- Closes the top of a farm drone's rear electronics housing, round three sides of an open battery bay.
- Datum: centreline, front edge and top of the housing rim; y runs aft. Half outline of the rim, mirrored: (117.5, 95), (117.5, 0), (171.8, 0), (171.8, 183), (78, 256), (0, 274).
- It sits on a 2 mm rubber gasket, squeezed to 1.6. The rim's front edge is open from x 135 to 169 on each side, above a rail; a 3 mm plate, level with the rim, stands in front of the gap.
- Eight M3 screws with 6.9 mm collars enter the rim at x ±122.5, y 78; ±128, 210.5; ±54, 256; ±46, 100.
- The housing is glass-filled nylon. Holes 283 mm apart may disagree by ±0.9 mm.
- A battery socket, 64 x 34 mm, rises through it at y 123. Its flange lies under the gasket and must be pressed down all round. Water must not stand there.
- The battery's head passes 40 mm above the rim.
- Sun, rain, spray and fertiliser dust. 3,000 a year.

Sun and a visible outside face point to ASA, injection moulded in its final colour so that it needs no paint. The skin is 2.5 mm throughout.

The cover is a shallow tray, 15 mm high, well under the battery's head. Its upper sides slope in, so the top outline is 11 mm smaller all round.

Each outer screw stands in a well whose 2.5 mm floor rests straight on the gasket, so tightening squeezes rubber and doesn't bend the roof. The holes are 4.2 mm. An M3 screw can sit 0.6 mm off centre in each, so a pair takes up 1.2 mm against the 1.1 expected between the farthest two, 346 mm apart, and the 6.9 mm collar still covers the hole.

Round the socket a wide well, 106 mm across, presses the gasket onto the flange. It holds the last two screws and opens forward, so water runs into the battery bay. The window leaves 0.5 mm round the socket.

The brief's eight screws alone can't squeeze the gasket at the cover's front outer corners, which lie 92 mm from the nearest of them. Solid rubber squeezed by a fifth pushes back with about 0.8 MPa, or 2 N per mm of the 2.5 mm wall; over the 176 mm of rim ahead of that screw, the gap left out, this makes 350 N, enough to bend the cover up some 3.5 mm where the squeeze is only 0.4. So the cover takes two more M3 screws, at x ±150, y 5, 22 mm from the corners, in like wells that open forward, and the gasket is to be closed-cell sponge rubber, which pushes back about a tenth as hard. The screws would crush sponge flat, so a ring under each screw hole, 7 mm across and 1.6 mm high, stands through the gasket on the housing.

Two neighbours must follow. The housing's designer is asked to bridge each gap in the rim with a wall 3 mm thick and 9 mm high, and to set behind it, at the new screw, a round pad 14 mm across and 9 mm thick with a blind M3 insert, so that no water follows the thread inside. Anything larger would bar the way of the rail's fastenings, which are let in from above. The rail's opening, now closed at the top, needs a slide in the housing's mould. The gasket's designer is asked for 2 mm sponge with 7.5 mm holes for the rings, and a lug round each new screw.

CAD program (CadQuery, mm):

```python
"""Rear cover, in the drone's coordinates: the brief's datum lies at y 142, z 646."""

import math
import cadquery as cq

SKIN = 2.5  # wall thickness
DRAFT = 1
SIDES = (1, -1)
BODY_X, RIM_Z, REAR_RIM_Z = 171, 600, 646
BAY_REAR = 142
BODY_TIP = 416
BATTERY_BAY = (117.5, 237)
LEAN = math.tan(math.radians(DRAFT))
REAR_SIDE = BODY_X + (REAR_RIM_Z - RIM_Z) * LEAN
REAR_HULL = [BATTERY_BAY, (BATTERY_BAY[0], BAY_REAR), (REAR_SIDE, BAY_REAR), (REAR_SIDE, 325), (78, 398), (0, BODY_TIP)]
# x, y, and the way the wall faces
REAR_SCREWS = [(122.5, 220, 180), (128, 352.5, 52), (54, 398, 77), (150, 147, -90)]  # the last holds the front corners down
SOCKET_SCREW = (46, 242, -90)
GASKET_GAP = 1.6
WELL_R = 4.2
COVER_HOLE = 4.2
RING_D = 7  # a ring under each screw hole stands through the sponge gasket on the housing, and sets its squeeze
REAR_COVER_H, REAR_COVER_BEVEL = 15, 11
SOCKET_WELL = (53, 290)  # its floor presses the gasket on the socket's flange, and drains into the bay
BATTERY_Y = 190
BATTERY_SOCKET = (64, 34)
BATTERY_SOCKET_Y = 265


def slope(height, angle=DRAFT):
    return abs(height) * math.tan(math.radians(angle))


def both(half):
    return [*half, *[(-x, y) for x, y in reversed(half) if x]]


def inset(points, by):
    """An anticlockwise outline with each edge moved inward."""
    lines = []
    for (x0, y0), (x1, y1) in zip(points, points[1:] + points[:1]):
        length = math.hypot(x1 - x0, y1 - y0)
        nx, ny = (y0 - y1) / length, (x1 - x0) / length
        lines.append((nx, ny, nx * x0 + ny * y0 + by))
    return [((c * e - f * b) / (a * e - d * b), (a * f - d * c) / (a * e - d * b)) for (a, b, c), (d, e, f) in zip(lines[-1:] + lines, lines)]


def oblong(w, h, r, at=(0, 0)):
    return cq.Sketch().push([at]).rect(w, h).reset().vertices().fillet(r).reset()


def span(x0, x1, y0, y1, r):
    return oblong(abs(x1 - x0), abs(y1 - y0), r, ((x0 + x1) / 2, (y0 + y1) / 2))


def tongue(x, y, angle, r, reach=60):
    """A slot that starts round (x, y) and runs off at an angle."""
    way = math.radians(angle)
    middle = (x + reach / 2 * math.cos(way), y + reach / 2 * math.sin(way))
    return cq.Sketch().push([middle]).slot(reach, 2 * r, angle).reset()


def pad(wide, narrow, z0, z1):
    """A drafted solid from one sketch at z0 to another at z1."""
    return (
        cq.Workplane("XY")
        .placeSketch(wide.moved(cq.Location((0, 0, z0))), narrow.moved(cq.Location((0, 0, z1))))
        .loft(ruled=True)
    )


def raked(*levels):
    """A flat-faced solid through (outline, height) levels whose edges are parallel."""
    rings = [[(x, y, z) for x, y in points] for points, z in levels]
    sides = [[a[k - 1], a[k], b[k], b[k - 1]] for a, b in zip(rings, rings[1:]) for k in range(len(a))]
    faces = [
        cq.Face.makeFromWires(cq.Wire.makePolygon([cq.Vector(*p) for p in corners], close=True))
        for corners in (rings[0], rings[-1], *sides)
    ]
    return cq.Workplane(obj=cq.Solid.makeSolid(cq.Shell.makeShell(faces)))


def paired(screws):
    return [(s * x, y, angle if s > 0 else 180 - angle) for x, y, angle in screws for s in SIDES]


def socket_window(play):
    return oblong(BATTERY_SOCKET[0] + 2 * play, BATTERY_SOCKET[1] + 2 * play, 4 + play, (0, BATTERY_SOCKET_Y))


plan, seat = both(REAR_HULL), REAR_RIM_Z + GASKET_GAP
top = seat + REAR_COVER_H


def plans(grow):
    return [
        *[tongue(*s, WELL_R + grow + slope(20), 20) for s in paired(REAR_SCREWS)],
        span(-SOCKET_WELL[0] - grow, SOCKET_WELL[0] + grow, BATTERY_Y, SOCKET_WELL[1] + grow, 4 + grow),
    ]


def wells(grow):
    z0, z1 = top + 2, seat + SKIN - 2 * grow
    return [pad(wide, narrow, z0, z1) for wide, narrow in zip(plans(grow), plans(grow - slope(z0 - z1)))]


room = raked((inset(plan, SKIN), seat), (inset(plan, SKIN + 0.1), seat + 3), (inset(plan, REAR_COVER_BEVEL + 1), top - SKIN))
for well in wells(SKIN):
    room = room.cut(well)

cover = raked((plan, seat), (inset(plan, 0.1), seat + 4), (inset(plan, REAR_COVER_BEVEL), top))
for well in wells(0):
    cover = cover.cut(well)
cover = cover.cut(room)
cover = cover.cut(pad(socket_window(0.5), socket_window(0.5 - slope(SKIN)), seat + SKIN, seat))

screws = [(x, y) for x, y, _ in paired([*REAR_SCREWS, SOCKET_SCREW])]
rim = cq.Workplane("XY", origin=(0, 0, REAR_RIM_Z)).pushPoints(screws)
cover = cover.union(rim.circle(RING_D / 2).extrude(GASKET_GAP + 1))
rim = cq.Workplane("XY", origin=(0, 0, REAR_RIM_Z)).pushPoints(screws)
cover = cover.cut(rim.circle(COVER_HOLE / 2).extrude(GASKET_GAP + SKIN))

result = cover
```
